Wanted: the hub that joins a robot's rear track pulley to its removable wheel, on a fixed stub axle. The track drives the wheel through it. 50 a year.

Zero is the face where the wheel seats, z outward.
- Bearings on the axle: 20 × 37 × 9 at -27.5 to -18.5, and 15 × 24 × 5 at 2.5 to 7.5.
- Pulley web: -9.5 to -5, bore 44 mm, six M4 screws on a 66 mm circle, the first on the x axis, entering from the inside. It has four 10 mm key holes at (±24, ±19).
- Wheel web: 3.5 mm thick, bore 40 mm, two 6.2 mm holes on the same circle, midway between screws. A hand nut M39 × 1.5 ends at 12.5.
- Behind the hub, four M5 cap screws at (±24, ±19) clamp the axle. A key must reach them with the hub in place.

Peak torque 14 N m. Landing load 380 N, 45.5 mm outside the seat. Mud and water.

Two pilots, two bearing seats and a thread, all on one axis: I turn it from 6061, then drill the flange.

The flange fills the 5 mm between pulley and wheel and is 78 mm across, so the 66 mm circle keeps metal outside it. It holds the six M4 threads and two pressed 6 mm dowels. At 14 N m each dowel carries 14 / 0.066 = 212 N, so the hand nut only has to clamp. Four 10 mm holes let a key through to the axle screws.

Inward, a 43.95 mm pilot centres the pulley and leaves 3.5 mm round the larger bearing. Outward, a 39.95 mm pilot centres the wheel. A relief follows, then the M39 thread.

The tyre overhangs the outer bearing by 40.5 mm. With 28 mm between bearings, 380 N makes 380 × 68.5 / 28 = 930 N there, so I keep 6 mm of metal round its seat even at the relief.

CAD program (build123d, mm):

```python
"""Rear hub. z runs outward along the axle from the robot's middle; the wheel seats at z = 160.5."""

import math
from build123d import *

X, Y, Z = Vector(1, 0, 0), Vector(0, 1, 0), Vector(0, 0, 1)
BOTH = (1, -1)
CUT = Mode.SUBTRACT


def corners(a, b):
    return [(i * a, j * b) for i in BOTH for j in BOTH]


def polar(radius, degrees):
    return radius * math.cos(math.radians(degrees)), radius * math.sin(math.radians(degrees))


def ring_of(count, diameter, start=0):
    return [polar(diameter / 2, start + 360 * k / count) for k in range(count)]


LEAD_IN = 0.4
RUN = 0.05  # play of running and clamped fits, on the diameter
PRESS = 0.01  # interference of the bearing seats: k5 and M7
PIN_HOLE = {2.5: 2.48, 4: 3.98, 5: 4.98, 6: 5.97}  # reamed for a pressed pin
HUB_BEARINGS = (119, 133)
WEB_X = (151, 155.5)
PULLEY_PILOT, BOLT_CIRCLE = 44, 66
PULLEY_SCREWS = ring_of(6, BOLT_CIRCLE)
DOGS = ring_of(2, BOLT_CIRCLE, 90)
REAR_SEAT = 160.5
OUTER_BEARING = 2.5
WHEEL_THREAD, WHEEL_PILOT, WHEEL_RELIEF, WHEEL_SPIGOT = 39, 40, (4.5, 7), 12.5
AXLE_SCREWS, KEY_HOLE = corners(24, 19), 10  # with the wheel off, a key reaches them through hub and pulley


def spot(at, z_dir=Z, x_dir=None):
    """A place from its origin and the ways its z and x point."""
    z_dir = Vector(z_dir)
    return Plane(at, x_dir=x_dir if x_dir is not None else (Y if abs(z_dir.X) > 0.5 and abs(z_dir.Y) < 1e-9 else X if abs(z_dir.X) < 1e-9 else z_dir.cross(Z)), z_dir=z_dir).location


def at_z(z, points):
    return [(x, y, z) for x, y in points]


def outline(points, mode=Mode.ADD):
    area = sum(a[0] * b[1] - a[1] * b[0] for a, b in zip(points, [*points[1:], points[0]]))
    Polygon(*(points if area > 0 else points[::-1]), align=None, mode=mode)


def lathe(points):
    """The solid of a half section, given as (radius, z)."""
    return Solid.revolve(Face(Wire.make_polygon([(r, 0, z) for r, z in points])), 360, Axis.Z)


def holes(points, into, steps):
    """Stepped holes: steps are (diameter, depth) from the mouth inward."""
    cutter = lathe([(0, 0), *((d / 2, depth) for d, depth in steps), (0, steps[-1][1])])
    add([spot(p, into) * cutter for p in points], mode=CUT)


def drill(points, into, diameter, depth):
    holes(points, into, [(diameter, 0), (diameter, depth)])


def seat(points, into, diameter, depth):
    """A bore with a lead-in."""
    holes(points, into, [(diameter + 2 * LEAD_IN, 0), (diameter, LEAD_IN), (diameter, depth)])


def half_section(start, outside, inside=(), edge=LEAD_IN):
    """A turned piece from z = start: outside and inside are runs of (diameter, z where it ends). Proud corners are chamfered."""
    def stairs(runs):
        starts = [start, *(z for _, z in runs)]
        return [p for (d, z1), z0 in zip(runs, starts) for p in (Vector(d / 2, z0), Vector(d / 2, z1))]

    plain = stairs(outside) + stairs(inside or [(0, outside[-1][1])])[::-1]
    points = []
    for before, here, after in zip([plain[-1], *plain], plain, [*plain[1:], plain[0]]):
        arrive, leave = here - before, after - here
        if edge and here.X > 0 and arrive.cross(leave).Z > 0 and min(arrive.length, leave.length) > 2.4 * edge:
            points += [here - arrive.normalized() * edge, here + leave.normalized() * edge]
        else:
            points.append(here)
    with BuildSketch(Plane.XZ) as half:
        outline([(p.X, p.Y) for p in points])
    return half.sketch


def turned(start, outside, inside=(), edge=LEAD_IN):
    revolve(half_section(start, outside, inside, edge), Axis.Z)


def wheel_seat(x):
    """Pilot, relief and M39 x 1.5 thread for a wheel that seats at x."""
    return [(WHEEL_PILOT - RUN, x + WHEEL_RELIEF[0]), (WHEEL_THREAD - 2.4, x + WHEEL_RELIEF[1]), (WHEEL_THREAD, x + WHEEL_SPIGOT)]


with BuildPart() as hub:
    turned(HUB_BEARINGS[1], [(PULLEY_PILOT - RUN, WEB_X[1]), (78, REAR_SEAT), *wheel_seat(REAR_SEAT)],
           [(37 - PRESS, HUB_BEARINGS[1] + 9), (32, WEB_X[1]), (21, REAR_SEAT + OUTER_BEARING), (24 - PRESS, REAR_SEAT + WHEEL_SPIGOT)])
    drill(at_z(REAR_SEAT, PULLEY_SCREWS), -Z, 4, REAR_SEAT - WEB_X[1])
    drill(at_z(REAR_SEAT, AXLE_SCREWS), -Z, KEY_HOLE, REAR_SEAT - WEB_X[1])
    seat(at_z(REAR_SEAT, DOGS), -Z, PIN_HOLE[6], REAR_SEAT - WEB_X[1])

result = hub.part
```
